- Lower shell of a table-top air pump box. Datum: box centre, table at z = 0.
- Feet: four, 10 mm across and 1.5 mm high, stuck on at (±23, ±44); the shell's underside is at z = 1.5.
- Lid: 70 x 110 mm, corners 14 mm, seam at z = 41.5, edge 1.1 mm thick, underside of its top at z = 43.7; its 6.2 mm screw bosses end at z = 30, at (±23, ±44).
- Pump, 62 g: y = -18 to 36, in a 30 mm rubber sleeve from y = 8 to 34; axis x = -16.6, z = 19.4. It breathes room air.
- Cell, 48 g: 18.4 x 68 mm along y, axis x = 21.8, z = 13.6.
- Two stacked valves, 13 mm wide: x = 5.3, y = -35 to -8.
- Vent valve, behind the pump: 16 x 10 mm, 9 mm high, on the floor with its middle at (-9, 45.2).
- Hold-down plate: underside z = 12, screws at (5.5, 17) and (5.5, 28.5).
- Hose socket: 10 mm, through the rear wall at x = 5.3, z = 26.4; screw lug at (13.9, 45.2), underside z = 25.4.
- Right wall: USB-C plug at y = 28, z = 35.7; 10 mm barrel plug opening at y = -22, z = 30.8.
- Drips from above; falls of 0.75 m.
- 30,000 a year.

A fall is the hard case: pump and cell together weigh 110 g and must not batter the sockets. Cradle ribs hold both from below. Upright ribs stand 0.2 mm before the pump's head and behind its motor, and plates stand 0.5 mm from each end of the cell, braced to the corner posts.

The shell is moulded in ABS with walls of 2.4 mm and 1.5° of draft. Four hollow posts rise to z = 30 and take the case screws from below, so the top needs no screw holes. At the seam a tongue stands up inside the lid's edge, and drips run off outside it. The pump's air comes in through five slots in the floor, 1.8 mm wide, also out of the rain.

The boss for the hose socket is tall, so it is tied to the post beside it and cored from below to avoid a sink mark. The USB window is 13.2 x 7.4 mm, which passes a plug body of 12.35 x 6.5 mm.

CAD program (FreeCAD, mm):

```python
"""Tub."""

import math
import FreeCAD as App
import Part
from FreeCAD import Vector

DRAFT = 1
BOX_W, BOX_L, BOX_H, BOX_R = 70, 110, 46, 14
BOX_DRAFT, BOX_WALL, BOX_EDGE = 1.5, 2.4, 2.5
FEET_H = 1.5
FLOOR = FEET_H + BOX_WALL
FILM, LID = 0.3, 2
SEAM_Z, LIP = 41.5, 1.1                                      # the lid's lip goes down outside a tongue on the tub, so that a spill runs off
LID_TOP = BOX_H - FILM
LID_UNDER = LID_TOP - LID
PLAY = 0.2
EMBOSS = 0.6
KEY_GAP = 0.1
POSTS = [(x, y) for x in (-23, 23) for y in (-44, 44)]
POST_D, POST_BORE, POST_TOP = 9.2, 6.2, 30
BOSS_D, PILOT, CLEAR = 6.2, 2.3, 3.2                         # for 2.9 screws
RIB = 1.5
WINDOW_DEPTH = BOX_WALL + 0.8
VENTS = [(x, -30) for x in range(-25, -6, 4)]
VENT_W, VENT_L = 1.8, 14
PUMP_X, PUMP_Z = -16.6, 19.4                                 # 370 diaphragm pump
PUMP_Y = (-18, 5, 36)
PUMP_STOPS, STOP_TOP = (-23, -11), 14                        # ribs before its head and behind its motor
SLEEVE_D, SLEEVE_Y = 30, (8, 34)
LINE_X = 5.3                                                 # stacked valves and hose socket
SOLENOID_W, SOLENOID_H, SOLENOID_Y = 13, 15, (-35, -28, -8)
LINE_Z = FLOOR + 1.5 * SOLENOID_H
CELL_X, CELL_Z, CELL_D, CELL_L = 21.8, 13.6, 18.4, 68        # protected 18650
CELL_STOP_TOP = 17                                           # its end plates are braced to the posts
RETAINER_Z = 12
RETAINER_SCREWS = [(5.5, 17), (5.5, 28.5)]
SOCKET_D = 10
SOCKET_SCREW, LUG_T = (13.9, 45.2), 2
PILOT_DEPTH = 8.5
SOCKET_WELL = ((*SOCKET_SCREW, FEET_H), (0, 0, 1), 3.6, 13.5)   # cores out the tall boss
BRANCH_Y = 45.2                                              # middle of the vent valve, behind the pump
VENT_VALVE = (16, 10, 9)
BOARD_T = 1.6
SWITCH_H = 7.3
BOARD_TOP = LID_TOP + EMBOSS - KEY_GAP - SWITCH_H
BOARD_UNDER = BOARD_TOP - BOARD_T
USB_Y, USB_H, JACK_Y, JACK_AXIS = 28, 3.2, -22, 6.5          # USB-C, and 5.5 x 2.1 barrel jack
USB_WINDOW = (13.2, 7.4, 1)                                  # passes the largest USB-C plug, 12.35 x 6.5


def slope(degrees):
    return math.tan(math.radians(degrees))


def outline(centres, radius, z):
    """A wire of equal arcs about (x, y) centres, counterclockwise from +x, joined by lines."""
    sweep = 360 / len(centres)
    arcs = [Part.makeCircle(radius, Vector(x, y, z), Vector(0, 0, 1), i * sweep, (i + 1) * sweep)
            for i, (x, y) in enumerate(centres)]
    edges = []
    for arc, following in zip(arcs, arcs[1:] + arcs[:1]):
        edges += [arc, Part.makeLine(arc.Vertexes[-1].Point, following.Vertexes[0].Point)]
    return Part.Wire(edges)


def bore(at, along, d, depth, draft=0.5):
    """A cored hole, d at its mouth."""
    return Part.makeCone(d / 2, d / 2 - depth * slope(draft), depth, Vector(*at), Vector(*along))


def seam_plan(inset, z):
    """The box's outline at its seam, where it is widest, or so much further in."""
    x, y = BOX_W / 2 - BOX_R, BOX_L / 2 - BOX_R
    return outline([(x, y), (-x, y), (-x, -y), (x, -y)], BOX_R - inset, z)


def box_plan(inset, z):
    """The tub's outline at that height."""
    return seam_plan(inset + (SEAM_Z - z) * slope(BOX_DRAFT), z)


def round_bottom(shape, radius):
    low = shape.BoundBox.ZMin
    return shape.makeFillet(radius, [e for e in shape.Edges if e.CenterOfMass.z < low + 0.01])


def rib(x, y, width, length, top, draft):
    """A drafted block that stands on the floor."""
    sections = []
    for z in (FLOOR, top):
        inset = (z - FLOOR) * slope(draft)
        dx, dy = width / 2 - inset, length / 2 - inset
        sections.append(Part.makePolygon([Vector(x + i * dx, y + j * dy, z)
                                          for i, j in ((-1, -1), (1, -1), (1, 1), (-1, 1), (-1, -1))]))
    return Part.makeLoft(sections, True, True)


def side_windows():
    """For the USB-C plug and the barrel plug."""
    width, height, radius = USB_WINDOW
    x = BOX_W / 2 - WINDOW_DEPTH
    usb = Part.makeBox(WINDOW_DEPTH, width, height,
                       Vector(x, USB_Y - width / 2, BOARD_UNDER - USB_H / 2 - height / 2))
    usb = usb.makeFillet(radius, [e for e in usb.Edges if e.BoundBox.XLength > WINDOW_DEPTH / 2])
    jack = Part.makeCylinder(5, WINDOW_DEPTH, Vector(x, JACK_Y, BOARD_UNDER - JACK_AXIS), Vector(1, 0, 0))
    return [usb, jack]


def socket_window():
    return Part.makeCylinder(SOCKET_D / 2 + PLAY, WINDOW_DEPTH, Vector(LINE_X, BOX_L / 2, LINE_Z), Vector(0, -1, 0))


front, _, rear = SOLENOID_Y
cell_end, post = CELL_L / 2 + 0.5, POSTS[-1][1] - POST_BORE / 2 - 1
stops = [(PUMP_Y[0] - 9, PUMP_Y[0] - PLAY), (PUMP_Y[2] + PLAY, BRANCH_Y - VENT_VALVE[1] / 2 - PLAY)]
ribs = [*[(PUMP_X, y, 20, RIB, 8.5) for y in (SLEEVE_Y[0] + 5, SLEEVE_Y[1] - 4)],
        *[(CELL_X, y, 12, RIB, 7.5) for y in (-22, 31)],
        *[(LINE_X + side * (SOLENOID_W + RIB + PLAY) / 2, -14, RIB, 8, 8) for side in (1, -1)],
        *[(LINE_X, y, 8, RIB, 7.5) for y in (front - (RIB + PLAY) / 2, rear + (RIB + PLAY) / 2)]]
buffers = [*[(x, (y0 + y1) / 2, RIB, y1 - y0, STOP_TOP) for x in PUMP_STOPS for y0, y1 in stops],
           *[(CELL_X, side * (cell_end + RIB / 2), 8, RIB, CELL_STOP_TOP) for side in (1, -1)],
           *[(POSTS[-1][0], side * (cell_end + 0.5 + post) / 2, RIB, post - cell_end - 0.5, CELL_STOP_TOP) for side in (1, -1)]]
bosses = [*[(x, y, RETAINER_Z) for x, y in RETAINER_SCREWS], (*SOCKET_SCREW, LINE_Z - LUG_T / 2)]
shoulder, tongue = SEAM_Z - PLAY, LID_UNDER - PLAY

tub = Part.makeLoft([box_plan(0, FEET_H), box_plan(0, shoulder)], True, True)
tub = round_bottom(tub, BOX_EDGE)
inset = LIP + PLAY / 2
tub = tub.fuse(Part.makeLoft([seam_plan(inset, shoulder),
                              seam_plan(inset + (tongue - shoulder) * slope(BOX_DRAFT), tongue)], True, True))
room = Part.makeLoft([box_plan(BOX_WALL, FLOOR), box_plan(BOX_WALL, tongue)], True, True)
tub = tub.cut(round_bottom(room, 0.8))

for x, y, width, length, top in ribs:                # cradles of pump and cell, bay of the valves
    tub = tub.fuse(rib(x, y, width, length, top, DRAFT))
tub = tub.removeSplitter()
for x, z, d in ((PUMP_X, PUMP_Z, SLEEVE_D), (CELL_X, CELL_Z, CELL_D)):
    tub = tub.cut(Part.makeCylinder(d / 2, CELL_L, Vector(x, -CELL_L / 2, z), Vector(0, 1, 0)))

for x, y, width, length, top in buffers:             # end stops of pump and cell
    tub = tub.fuse(rib(x, y, width, length, top, DRAFT / 2))
# ties the socket's boss to the post beside it
tub = tub.fuse(rib((SOCKET_SCREW[0] + POSTS[-1][0]) / 2, SOCKET_SCREW[1] - 0.4,
                   POSTS[-1][0] - SOCKET_SCREW[0], 4, LINE_Z - LUG_T, DRAFT / 2))
tub = tub.removeSplitter()

for x, y, top in bosses:
    tub = tub.fuse(bore((x, y, FLOOR), (0, 0, 1), BOSS_D + 0.3, top - FLOOR))
    tub = tub.cut(bore((x, y, top), (0, 0, -1), PILOT + 0.05, PILOT_DEPTH))
tub = tub.cut(bore(*SOCKET_WELL))
for x, y in POSTS:
    tub = tub.fuse(bore((x, y, FLOOR), (0, 0, 1), POST_D + 0.5, POST_TOP - FLOOR))
    tub = tub.cut(bore((x, y, FEET_H), (0, 0, 1), POST_BORE + 0.5, POST_TOP - LID - FEET_H))
    tub = tub.cut(Part.makeCylinder(CLEAR / 2, LID, Vector(x, y, POST_TOP - LID)))
tub = tub.removeSplitter()

for x, y in VENTS:
    reach = (VENT_L - VENT_W) / 2
    slot = Part.Face(outline([(x, y + reach), (x, y - reach)], VENT_W / 2, FEET_H))
    tub = tub.cut(slot.extrude(Vector(0, 0, BOX_WALL)))
for window in [*side_windows(), socket_window()]:
    tub = tub.cut(window)

result = tub.removeSplitter()
Part.show(result)
```
